- Forms the middle of a levelling rod that keeps a robot's tool horizontal. The rod's pivots are 1,280 mm apart.
- At each end is a cast steel eye with a spigot 34.8 mm in diameter and 14 mm long. The spigots face each other, and their 50 mm shoulders are 1,120 mm apart.
- Load: along the axis only, since both eyes pivot freely. 10.5 kN of push at worst, when the arm swings stretched out, and about 3 kN of pull at rest.
- The rod moves with the arm, in dust.
- Needed: 400 a year.

A pivoted rod under push must not buckle, so a tube suits better than a solid bar of the same weight. I take 42.4 × 3.6 mm steel tube, seamless and cold-drawn, with the bore ordered to 35.2 ± 0.2 mm. Ordinary tube of this size won't do: its wall may be 10% thick, which leaves a bore of 34.5 mm, too small for the spigots. Over 1,280 mm it buckles at π² × 210,000 × 83,300 / 1,280² = 105 kN, ten times the load. The direct stress is 10,500 / 439 = 24 MPa.

The drawn bore slips over the spigots with 0.2 to 0.6 mm of play, so the eyes centre themselves without machining inside. The 50 mm shoulder stands 3.8 mm proud of the tube all round, which gives the weld a ledge. The piece is sawn square to 1,120 mm and needs nothing else before welding and paint.

The part in CadQuery (millimetres):

```python
"""Rear tube."""

import cadquery as cq

LOWER_L = 1280
EYE_NECK = 80
ROD_TUBE = (42.4, 3.6)


def tube(d, wall, length):
    return cq.Workplane("XY").circle(d / 2).circle(d / 2 - wall).extrude(length)


size = ROD_TUBE
length = LOWER_L - 2 * EYE_NECK

result = tube(*size, length)
```
